This panel closes the lower nose of a robotic mower, between the shell, a light strip and the bumper. x from the centre line, y back from the front axle, z from the ground, in mm.

Its face continues the shell. At z=96 that runs through (0,−205), (±110,−194), (±183,−155), (±210,−98); it leans in 1–4 by z=120 and 3–9.5 by z=133, and at the sides 14.5–29.5 by z=175.

Seen from the front, the shell's edge passes (±230,181), (±183,171), (±120,133). The light strip's lower edge passes (0,123), (±112,124), (±172,135), (±185,171). Beyond x=±160 the wheel arches cut in, radius 110 about y=0, z=97. The bumper's top, z=106 at the front and 107 at its ends, slides 10 back underneath.

Four shell tabs face forward: y=−181 at (±36, z 114.5) and y=−149 at (±130, z 117). They take 2.9 screws from behind.

A branch may push with 90 N. Sun, rain, hose. 30,000 yearly; must be replaceable singly.

It is a visible skin that must match the shell, stand sunlight and come off alone after a knock. ASA suits the sun. I injection-mould it with a 3 mm wall and paint it to match the shell.

The panel draws straight toward the front. Its six bosses point back along the same line, so they need no slides, and each lands on a shell tab. A branch's 90 N goes through them into the tabs, but a plain wall between them would be too weak for it. Midway between an inner and an outer boss, 95 mm apart, the push bends the wall with some 1,700 N mm; the strip there is 15.5 mm high and mostly 2.2 mm thick, with a section modulus of 16 mm³ at most, so alone it would see over 100 MPa where ASA yields near 45. Two ribs along its back, one below the inner bosses and one above, 10 mm deep and 1.3 mm thick at the root, bring that to about 22 MPa. The upper one runs into the outer bosses. Both end at x=±189, for nearer the arches the wall runs too nearly along the draw for a rib to leave the mould. The sides need more, for from the outer bosses they would hang free to the arches: a push at x=±190 would bend the wall beside those bosses with 90 × 60 = 5,400 N mm, which is over 50 MPa even with the ribs. So each side has a third boss, at x=±178 and z=138, just ahead of the tyre. That leaves 30 mm free, with 2,700 N mm and under 30 MPa.

The tabs belong to the shell, and I ask its designer for two changes. Each third boss needs a new tab, slotted like the others: front face at y=−106, from x=±170 to ±182, 2.8 mm thick, foot at z=132. The screw's head behind it then clears the tyre by 3 mm when the wheel is fully up. And the tabs at x=±130 are plain plates, 14 mm wide and 2.8 mm thick, whose screws sit 38 mm below the shell; 90 N bends them with 3,400 N mm, which is over 100 MPa. Both these and the new tabs need a flange along their inner edge, 15 mm deep toward the front and 2.4 mm thick. That brings the tabs at x=±130 to about 20 MPa. The new ones take up to 90 × 78 / 48 = 146 N, 39 mm below the shell, and see about 32 MPa. Until the shell has these tabs and flanges, the panel's sides don't hold the 90 N.

The holes are cored 18 mm deep in the inner bosses, 33 in the outer and 31 in the third, to keep thick plastic away from the painted face. At 13 and 24 mm, the last 6 mm of the inner bosses and 10 mm of the outer ones would be solid, over 6 mm thick on 2.2 mm of wall, and would leave sink marks in the face. The deeper holes leave about 3 mm of plastic at their ends.

The hem runs 0.8 mm above the bumper, which can slide its full 10 mm beneath. The upper edge leaves a seat for the light strip, and the sides end at the wheel arches. A scoop 0.8 mm deep runs along the lower front; 2.2 mm of wall remains behind it.

The model, in CadQuery:

```python
"""Nose panel."""

import math
import cadquery as cq

WALL = 3
SEAM = 0.4
DRAFT, LEAST_DRAFT = math.tan(math.radians(1)), math.tan(math.radians(0.6))
SMALL = 2.9
SIDES = (1, -1)
ARCH_R, ARCH_Z, ARCH_X = 110, 97, 160
DECK_EDGE = 215
DECK_ROWS = [
    (-220, 114, 95, 111, 100, 110.5, 105, 110, 60),
    (-180, 145, 104, 140, 110, 139, 118, 139, 88),
    (-140, 171, 110, 164, 128, 162, 152, 168, 128),
    (-100, 190, 115, 183, 135, 179, 169, 191, 158),
    (-60, 206, 119, 198, 140, 190, 179, 208, 186),
    (-20, 219, 122, 210, 143, 199, 184, 221, 204),
    (20, 230, 125, 221, 146, 205, 183, 223, 204),
    (60, 238, 127, 229, 148, 211, 179, 217, 186),
    (100, 244, 128, 236, 148, 216, 174, 208, 160),
    (140, 248, 128, 240, 148, 221, 168, 203, 143),
    (180, 250, 128, 241, 146, 225, 163, 204, 137),
    (220, 250, 127, 239, 144, 226, 159, 205, 135),
    (260, 248, 125, 237, 141, 225, 155, 207, 133),
    (300, 245, 122, 233, 137, 224, 150, 208, 132),
    (340, 241, 119, 229, 133, 221, 145, 208, 132),
    (380, 236, 116, 223, 129, 217, 140, 207, 132),
    (420, 229, 112, 215, 125, 210, 136, 203, 131),
    (470, 217, 107, 203, 120, 198, 131, 192, 128)]
HEM_Z, FLANK_FOOT, FLANK_TOP = 108, 96, 254
FLANK_ROWS = [
    (0, -205, 120, 1.5, 133, 9, 175, 34, 38),
    (60, -202, 120, 1.5, 133, 9, 175, 34, 38),
    (110, -194, 120, 1.5, 133, 8.5, 175, 32, 36),
    (152, -178, 120, 2.5, 133, 8, 175, 29, 33),
    (183, -155, 120, 4, 133, 9.5, 175, 29.5, 34),
    (203, -130, 120, 3, 133, 8, 175, 26.5, 32),
    (210, -98, 120, 1, 133, 3.4, 175, 14.5, 22),
    (210.5, -50, 120, 0.5, 134, 1, 182, 3.5, 8),
    (210.5, 10, 121, 0.5, 135, 1, 192, 3.5, 7),
    (209, 70, 122, 0.6, 136, 1.4, 198, 7.5, 14),
    (203, 140, 123, 0.8, 137, 4, 202, 21, 35),
    (193, 230, 124, 0.8, 139, 6, 204, 24, 38),
    (180, 320, 125, 0.8, 141, 6.5, 202, 22, 36),
    (169, 378, 118, 0.6, 133, 4, 193, 17, 35),
    (152, 414, 114, 0.4, 125, 3.6, 184, 13, 39),
    (118, 440, 133, 1.4, 142.5, 5.6, 183, 10, 42),
    (64, 457, 141, 1.8, 149, 6.5, 185, 9, 42),
    (0, 463, 141, 1.8, 149, 6.5, 186, 9, 42)]
TRIM_SEAT = [(0, 123.6), (112, 123.6, 150), (171.9, 135.1, 14), (186.4, 173), (186.3, 200), (0, 200)]
NOSE = [(0, 90), (230, 90), (230, 181), (183, 171, 5), (120, 132.8, 40), (0, 131.6)]
SCOOP, SCOOP_R = [(-108, 100), (108, 100), (150, 118.5), (-150, 118.5)], 0.8
SCOOP_DEPTH = 0.8
NOSE_TABS = [(36, -181, 109.5, 114.5, 18), (130, -149, 109.5, 117, 33), (178, -106, 132, 138, 31)]  # x, y of the front face, z of the foot and of the screw, depth of the boss's hole
RIB_T, RIB_DEEP, RIB_HEIGHTS = 1.3, 10, (109, 120)  # one rib below the inner bosses and one above


def both(half):
    """A whole outline from its left half; a point on the centre line without a radius is no corner."""
    return [p for p in half if p[0] or len(p) > 2] + [(-p[0], *p[1:]) for p in half[::-1] if p[0]]


def border(points, inset, h):
    """The outline of (u, v, corner radius) at height h, moved inward by inset."""
    spots = [cq.Vector(p[0], p[1], h) for p in points]
    area = sum(a.cross(b).z for a, b in zip(spots, spots[1:] + spots[:1]))
    inward = cq.Vector(0, 0, math.copysign(1, area))
    corners = []
    for k, spot in enumerate(spots):
        a = (spot - spots[k - 1]).normalized()
        b = (spots[(k + 1) % len(spots)] - spot).normalized()
        spot = spot + inward.cross(a + b) * (inset / (1 + a.dot(b)))
        r = points[k][2] if len(points[k]) > 2 else 0
        r = r and max(r - math.copysign(1, a.cross(b).dot(inward)) * inset, 0.3)
        reach = r * math.tan(a.getAngle(b) / 2)
        corners.append((spot - a * reach, a, spot + b * reach, r))
    edges = []
    for (start, way, end, r), following in zip(corners, corners[1:] + corners[:1]):
        if r:
            edges.append(cq.Edge.makeTangentArc(start, way, end))
        edges.append(cq.Edge.makeLine(end, following[0]))
    return cq.Wire.assembleEdges(edges)


def drafted(points, h0, h1, inset, draft):
    """The outline at h0 in front, narrowing toward h1; a negative draft widens it."""
    rims = [border(points, inset, h0), border(points, inset + abs(h1 - h0) * draft, h1)]
    body = cq.Solid.makeLoft(rims, True)
    return cq.Workplane(obj=body.moved(cq.Location(cq.Plane.named("XZ"))))


def turned(profile, x, z):
    """A body of revolution along y from its half section (radius, y)."""
    return cq.Workplane("XY", origin=(x, 0, z)).polyline(profile).close().revolve(360, (0, 0, 0), (0, 1, 0))


def boss(size, seat, root, x, z):
    """A boss for a thread-forming screw, from its seat to its root in a wall."""
    r = 2.1 * size / 2
    return turned([(0, seat), (r, seat), (r + abs(root - seat) * LEAST_DRAFT, root), (0, root)], x, z)


def pilot(size, seat, end, x, z):
    """Its cored hole, with a lead-in."""
    r = 0.4 * size
    return turned([(0, seat), (r + 0.4, seat), (r, seat - 0.5), (r - abs(end - seat) * LEAST_DRAFT, end), (0, end)], x, z)


def steepness(rows, k, column):
    a, b = rows[max(k - 1, 0)], rows[min(k + 1, len(rows) - 1)]
    return (b[column] - a[column]) / (b[0] - a[0])


def deck(wall=0):
    """All that lies under the shell's upper face, or a wall's thickness below it."""

    def line(*ends):
        return cq.Edge.makeLine(*[cq.Vector(*p) for p in ends])

    def bezier(*points):
        return cq.Edge.makeBezier([cq.Vector(*p) for p in points])

    sections = []
    for k, (y, crown, xs, zs, xv, zv, xc, zc, ze) in enumerate(DECK_ROWS):
        fall, rise, flank = (zv - zs) / (xv - xs), (zc - zv) / (xc - xv), (ze - zc) / (DECK_EDGE - xc)

        def sink(column, *slopes):
            return wall * sum(math.hypot(1, steepness(DECK_ROWS, k, column), s) for s in slopes) / len(slopes)

        crown, zs, zv, zc, ze = crown - sink(1, 0), zs - sink(3, 0, fall), zv - sink(5, fall, rise), zc - sink(7, rise, flank), ze - sink(7, flank)
        edges = [bezier((-xs, y, zs), (0, y, 2 * crown - zs), (xs, y, zs)), line((-DECK_EDGE, y, 20), (DECK_EDGE, y, 20))]
        for s in SIDES:
            edges += [bezier((s * xs, y, zs), (s * xv, y, zv), (s * xc, y, zc)), line((s * xc, y, zc), (s * DECK_EDGE, y, ze)),
                      line((s * DECK_EDGE, y, ze), (s * DECK_EDGE, y, 20))]
        sections.append(cq.Wire.assembleEdges(edges))
    return cq.Workplane(obj=cq.Solid.makeLoft(sections))


def girdle(half, levels):
    """A body through closed curves: each row of the left half gives a spot in plan, and levels(row) its heights and insets."""
    rows = half + [(-r[0], *r[1:]) for r in half[-2:0:-1]]
    plan, count, widest = [cq.Vector(r[0], r[1], 0) for r in rows], len(rows), len(half) // 2 - 1
    steps = [(b - a).Length for a, b in zip(plan, plan[1:] + plan[:1])]
    spots = []
    for k, row in enumerate(rows):
        along = (plan[k] - plan[k - 1]).normalized() + (plan[(k + 1) % count] - plan[k]).normalized()
        inward = cq.Vector(0, 0, 1).cross(along).normalized()
        spots.append([plan[k] + inward * inset + cq.Vector(0, 0, z) for z, inset in levels(row)])

    def curve(ring, first, last):
        ways = [(ring[k + 1] - ring[k - 1]) * (1 / (steps[k] + steps[k - 1])) for k in (first, last)]
        runs = [sum(steps[k] for k in range(first, end)) for end in range(first, last + 1)]
        return cq.Edge.makeSpline([ring[k] for k in range(first, last + 1)], tangents=ways, parameters=runs, scale=False)

    wires = [cq.Wire.assembleEdges([curve(ring, -widest, widest), curve(ring, widest, count - widest)]) for ring in zip(*spots)]
    return cq.Workplane(obj=cq.Solid.makeLoft(wires, True))


def flank_levels(row, wall):
    steps = [(FLANK_FOOT - wall, 0), *zip(row[2:8:2], row[3:8:2]), (FLANK_TOP + wall, row[8])]
    return [(z, inset + wall * math.hypot(1, steepness(steps, n, 1))) for n, (z, inset) in enumerate(steps)]


def flanks(wall=0):
    """All that lies inside the nose, the flanks and the tail."""
    return girdle(FLANK_ROWS, lambda row: flank_levels(row, wall))


def skin(wall=0):
    return deck(wall).intersect(flanks(wall))


def back_rib(z, body):
    """A rib along the back of the wall, thinner toward its edge; it ends where the wall turns too far along the draw."""
    foot, edge = RIB_T / 2 + 4 * DRAFT, RIB_T / 2 - 16 * DRAFT  # half its thickness at the outline, and 20 inside it
    plate = girdle(FLANK_ROWS, lambda row: [(z - edge, 20), (z - foot, 0), (z + foot, 0), (z + edge, 20)])
    inside = girdle(FLANK_ROWS, lambda row: [(h, row[3] + WALL + RIB_DEEP) for h in (z - 2, z + 2)])
    front = (
        cq.Workplane("XY", origin=(0, 0, z - 2))
        .polyline([(-191, -260), (191, -260), (188, -100), (-188, -100)]).close()
        .extrude(4)
    )
    return plate.intersect(body).intersect(front).cut(inside)


nose_hem = (
    cq.Workplane("YZ")
    .polyline([(-260, HEM_Z - 150 * LEAST_DRAFT), (-60, HEM_Z + 50 * LEAST_DRAFT), (-60, 60), (-260, 60)]).close()
    .extrude(300, both=True)
)
scoop = (
    cq.Workplane("XZ", origin=(0, -100, 0))
    .polyline(SCOOP).close()
    .extrude(200)
    .edges("|Y and >Z").fillet(SCOOP_R)
    .cut(flanks(SCOOP_DEPTH))
)

panel = (
    skin()
    .intersect(drafted(both(NOSE), 70, 215, SEAM / 2, LEAST_DRAFT))
    .cut(skin(WALL))
    .cut(nose_hem)
)
for s in SIDES:
    panel = panel.cut(cq.Workplane("YZ", origin=(s * ARCH_X, 0, ARCH_Z)).circle(ARCH_R).extrude(s * (300 - ARCH_X)))
panel = panel.cut(drafted(both(TRIM_SEAT), 100, 215, 0.05, -LEAST_DRAFT)).cut(scoop)

# Bosses that land on the shell's tabs, rooted in the middle of the wall, and their cored holes, which end about 3 mm under the face
mid_wall = flanks(WALL / 2)
holes = []
for x, y, low, z, depth in NOSE_TABS:
    seat = y - ((z - low) * LEAST_DRAFT / 1.1 - 0.1)  # the drafted face of the tab at the height of the screw
    for s in SIDES:
        panel = panel.union(boss(SMALL, seat, seat - 45, s * x, z).intersect(mid_wall))
        holes.append(pilot(SMALL, seat, seat - depth, s * x, z))
for z in RIB_HEIGHTS:
    panel = panel.union(back_rib(z, mid_wall))
for hole in holes:
    panel = panel.cut(hole)

result = panel
```
